Each of the 6,000 closures needed a year seals the rear of a 20 mm pneumatic cylinder at 0.7 MPa and takes an M5 hose fitting on its axis. With its inner face as datum, the bore widens to 21 mm at 3.5 mm, a retaining ring of 17.5 mm inner diameter sits at 8.1 mm, the housing ends at 10.7 mm, and an M3 set screw comes in radially at 5.7 mm to stop rotation. It carries an O-ring 17.5 x 1.5 and a soft stop disc, 14 mm wide and 3 mm thick with a rim 15 x 1 at its back, which must stand 1.3 mm proud of the inner face; the air has to pass a 1 mm restriction.

All the features but one lie round one axis, so the cap is turned from 6061-T6 bar and anodised. The nose is 19.9 mm wide, and a 20.9 mm flange 4.5 mm long meets the step in the bore, with 0.1 mm left before the retaining ring. The ring holds 0.7 × 315 = 221 N.

The O-ring's groove has a 17.6 mm floor, which squeezes the cord by about 0.3 mm, a fifth of its thickness. In the inner face, a recess 1.7 mm deep has a 14.2 mm lip with a wider undercut behind it, where the disc's rim snaps in.

A 12 mm boss stands 2.2 mm through the retaining ring. Without that length, the tap drill for 5 mm of M5 thread would break into the recess. As it is, a short 1 mm orifice joins the two. A cross hole of 3.4 mm, 2.5 mm deep, receives the set screw, so that tightening a fitting can't turn the cap.

The model, in build123d:

```python
"""End cap. Along +z from its inner face; the set screw's hole points along +x."""

from math import radians, tan
from build123d import *

STROKE = 20.4
EDGE = 0.3  # broken edges and lead-ins
COUNTERSINK = 0.2  # at the mouths of threads
DRILL_POINT = 118
THREADS = {3: (0.5, 2.5), 4: (0.7, 3.3), 5: (0.8, 4.2), 6: (1, 5)}  # ISO metric coarse: pitch, tap drill
BORE_D, BORE_X = 20, 62.6
BUMPER_T = 2
PISTON_L = 9.5
PISTON_X = BORE_X + BUMPER_T
HEAD_BUMPER_T = 3
HEAD_BUMPER_X = PISTON_X + PISTON_L + STROKE
CAP_RECESS, CAP_LIP_D, CAP_LIP_LEAD, UNDERCUT_D, UNDERCUT_W = 1.7, 14.2, 0.2, 15.2, 1.2
CAP_X = HEAD_BUMPER_X + HEAD_BUMPER_T - CAP_RECESS
CAP_NOSE_L, CAP_FLANGE_L, CAP_BOSS_D, CAP_BOSS_L, CAP_PLAY = 3.5, 4.5, 12, 2.2, 0.1
CAP_L = CAP_NOSE_L + CAP_FLANGE_L + CAP_BOSS_L
GASKET_GROOVE_D, GASKET_GROOVE_Z, GASKET_GROOVE_W = 17.6, 0.8, 2
MOUTH_D = 21
SET_X = 101.5
SET_HOLE_D, SET_HOLE_DEPTH = 3.4, 2.5
PORT_M = 5
PORT_DEPTH = 5
CAP_PORT_DRILLED, CAP_PORT_POINT = 6.6, 140
ORIFICE_D = 1
ON_BASE = (Align.CENTER, Align.CENTER, Align.MIN)


def drill_point(d, point=DRILL_POINT):
    return d / 2 * tan(radians(90 - point / 2))


def tap_drill_depth(size, depth):
    """Unless its drilled depth is given, a blind thread is drilled three pitches deeper than it is tapped. The cap's port has room for two."""
    return depth + 3 * THREADS[size][0]


def drill(d, depth, lead=0.0, point=DRILL_POINT):
    """The room that a twist drill leaves along +z, with a lead-in chamfer at its mouth."""
    with BuildPart() as hole:
        with BuildSketch(Plane.XZ):
            mouth = [(d / 2 + lead, 0), (d / 2, lead)] if lead else [(d / 2, 0)]
            Polygon((0, 0), *mouth, (d / 2, depth), (0, depth + drill_point(d, point)), align=None)
        revolve(axis=Axis.Z)
    return hole.part


def tapped(size, depth, drilled=None, point=DRILL_POINT):
    """The room of a countersunk, tapped hole along +z."""
    with BuildPart() as hole:
        add(drill(THREADS[size][1], drilled or tap_drill_depth(size, depth), point=point))
        add(drill(size, depth, COUNTERSINK, point=180))
    return hole.part


flange_r = (MOUTH_D - CAP_PLAY) / 2
with BuildPart() as cap:
    Cylinder((BORE_D - CAP_PLAY) / 2, CAP_NOSE_L, align=ON_BASE)
    with Locations((0, 0, CAP_NOSE_L)):
        Cylinder(flange_r, CAP_FLANGE_L, align=ON_BASE)
    Cylinder(CAP_BOSS_D / 2, CAP_L, align=ON_BASE)
    rims = cap.edges().filter_by(GeomType.CIRCLE).group_by(Axis.Z)
    chamfer(rims[0] + rims[-1], EDGE)
    Cylinder(CAP_LIP_D / 2, CAP_RECESS, align=ON_BASE, mode=Mode.SUBTRACT)
    chamfer(cap.edges(Select.LAST).group_by(Axis.Z)[0], CAP_LIP_LEAD)
    with Locations((0, 0, CAP_RECESS - UNDERCUT_W)):
        Cylinder(UNDERCUT_D / 2, UNDERCUT_W, align=ON_BASE, mode=Mode.SUBTRACT)
    with BuildSketch(Plane.XZ):
        with Locations((GASKET_GROOVE_D / 2, GASKET_GROOVE_Z)):
            Rectangle(flange_r, GASKET_GROOVE_W, align=Align.MIN)
    revolve(axis=Axis.Z, mode=Mode.SUBTRACT)
    with Locations(Plane((0, 0, CAP_L), z_dir=(0, 0, -1))):
        add(tapped(PORT_M, PORT_DEPTH, CAP_PORT_DRILLED, CAP_PORT_POINT), mode=Mode.SUBTRACT)  # rear port, M5 x 0.8
    Hole(ORIFICE_D / 2)
    with Locations(Plane((flange_r, 0, SET_X - CAP_X), z_dir=(-1, 0, 0))):
        add(drill(SET_HOLE_D, SET_HOLE_DEPTH), mode=Mode.SUBTRACT)

result = cap.part
```
